Needed: the housing of a spinning-disc spray nozzle that hangs under a drone's arm. It holds the disc's motor and leads liquid past it. Datum: centre of the top face, z up.

- Hanger: 62.5 mm bore over the top 11 mm; M4 screws point inward at z −5.5, at 60, 180 and 300°.
- Motor: 36 mm across, 70 mm long, put in from above. Its front stands at z −82, with M3 threads at y ±12.5, a centring boss 11.9 mm across and 2 mm long, and an 8 mm shaft pointing down.
- Shaft seal 8 × 16 × 7, fitted from below.
- Valve spigot: 9 mm, 9 mm long, with O-ring, entering from above at x 25.
- Feed cap: 68 mm across, against the underside at z −97; M3 screws at radius 22, at 60, 180 and 300°.

Liquid: 10 L/min at 2 bar. The motor gives 200 W and must shed its heat. Any leak past the top must drain. Outdoors, farm chemicals; 12,000 a year.

Nearly every interface here is round and shares one axis, and the motor needs a path for its heat. That points to 6061 turned from bar and anodised against the chemicals.

The top is 62 mm across for the hanger. Below z −42 it grows to 70 mm to back the feed cap. A 37 mm bore takes the motor with 0.5 mm a side, down to a 15 mm floor that also holds the seal in its 16 mm seat.

The liquid way is 7 mm wide, drilled from both ends to meet near z −49. At 10 L/min the speed is 4.3 m/s. At radius 25 it leaves 3 mm of metal to the motor bore and 2.5 mm to the narrow neck; the 9 mm valve socket above it leaves 2 mm and 1.5 mm.

Eight flutes, 2.5 mm deep, run up the wide part. A 3 mm weep hole at the motor's floor opens into one of them, so trapped water leaves.

CAD program (FreeCAD, mm):

```python
"""Nozzle body."""

import math
import FreeCAD as App
import Part
from FreeCAD import Vector

Y = Vector(0, 1, 0)
Z = Vector(0, 0, 1)
BOTH = (1, -1)
PITCH = {3: 0.5, 4: 0.7, 5: 0.8, 6: 1.0, 8: 1.25, 10: 1.5}
TAP_DRILL = {3: 2.5, 4: 3.3, 5: 4.2, 6: 5.0, 8: 6.8}
CLEAR = {3: 3.4, 4: 4.5, 5: 5.5, 6: 6.6}
LEAD_IN = 0.5
SKIRT_H = 11
NOZZLE_NECK, NOZZLE_D, NOZZLE_STEP, NOZZLE_H, NOZZLE_BORE, NOZZLE_FLOOR = 62, 70, 42, 97, 37, 82
FEED_R, FEED_D, FEED_L, CAP_SCREW_R, NOZZLE_SCREW_ANGLES, NOZZLE_MOTOR_SCREW = 25, 9, 9, 22, (60, 180, 300), 12.5
WEEP_D = 3  # drains the motor's pocket into a flute
SEAL_D = 16
SEAL_W = 7


def sin(angle):
    return math.sin(math.radians(angle))


def cos(angle):
    return math.cos(math.radians(angle))


def polar(r, angle, z=0):
    return Vector(r * cos(angle), r * sin(angle), z)


def turned(profile):
    """A revolve of (radius, z) about z."""
    points = [Vector(r, 0, z) for r, z in profile]
    face = Part.Face(Part.makePolygon([*points, points[0]]))
    return face.revolve(Vector(0, 0, 0), Z, 360)


def bore(at, along, d, depth, **more):
    return {"at": Vector(at), "along": Vector(along), "d": d, "depth": depth, **more}


def tapped(at, along, m, depth):
    return bore(at, along, TAP_DRILL[m], depth + 3 * PITCH[m], tap=m, tap_depth=depth)


def drill(body, holes):
    start = -1  # each tool starts clear of the surface
    tools = []
    for h in holes:
        r, deep = h["d"] / 2, h["depth"]
        if "tap" in h:
            wide, long = h["tap"] / 2, h["tap_depth"]
            mouth = [(wide, start), (wide, long), (r, long)]
        else:
            mouth = [(r, start)]
        tool = turned([(0, start), *mouth, (r, deep), (0, deep + 0.6 * r)])
        tool.Placement = App.Placement(h["at"], App.Rotation(Z, h["along"]))
        tools.append(tool)
    return body.cut(tools)


CAP_SCREWS = [polar(CAP_SCREW_R, a) for a in NOZZLE_SCREW_ANGLES]
NOZZLE_HOLES = [
    *[tapped(polar(NOZZLE_NECK / 2, a, -SKIRT_H / 2), polar(-1, a), 4, 8.5) for a in NOZZLE_SCREW_ANGLES],
    *[tapped(p - Z * NOZZLE_H, Z, 3, 6.5) for p in CAP_SCREWS],
    *[bore(Vector(0, s * NOZZLE_MOTOR_SCREW, -NOZZLE_H), Z, CLEAR[3], 17) for s in BOTH],
    bore(Vector(FEED_R, 0, -NOZZLE_H), Z, 7, NOZZLE_H - FEED_L),
    bore(Vector(0, NOZZLE_D / 2, 1 - NOZZLE_FLOOR), Y * -1, WEEP_D, (NOZZLE_D - NOZZLE_BORE) / 2 + 0.5),
]
FLUTE_D, FLUTES = 12, [polar(38.5, a) for a in range(0, 360, 45)]
NOZZLE_SKIN = [
    (NOZZLE_NECK / 2 - 1, 0),
    (NOZZLE_NECK / 2, -1),
    (NOZZLE_NECK / 2, -NOZZLE_STEP),
    (NOZZLE_D / 2, -NOZZLE_STEP - 2),
    (NOZZLE_D / 2, 1 - NOZZLE_H),
    (NOZZLE_D / 2 - 1, -NOZZLE_H),
]

seal = SEAL_W + 0.5 - NOZZLE_H
body = turned([
    *NOZZLE_SKIN,
    (SEAL_D / 2 + 0.5, -NOZZLE_H),
    (SEAL_D / 2, 1 - NOZZLE_H),
    (SEAL_D / 2, seal),
    (6, seal),
    (6, -NOZZLE_FLOOR),
    (NOZZLE_BORE / 2, -NOZZLE_FLOOR),
    (NOZZLE_BORE / 2, -0.5),
    (NOZZLE_BORE / 2 + 0.5, 0),
])
feed = Vector(FEED_R, 0, 0)
body = body.cut(Part.makeCylinder(FEED_D / 2, FEED_L + 1, feed, Z * -1))
body = body.cut(Part.makeCone(FEED_D / 2 + LEAD_IN, FEED_D / 2 - LEAD_IN, 2 * LEAD_IN, feed, Z * -1))
body = body.cut([Part.makeCylinder(FLUTE_D / 2, NOZZLE_H - NOZZLE_STEP, p - Z * NOZZLE_H) for p in FLUTES])
body = drill(body, NOZZLE_HOLES)

result = body.removeSplitter()
Part.show(result)
```
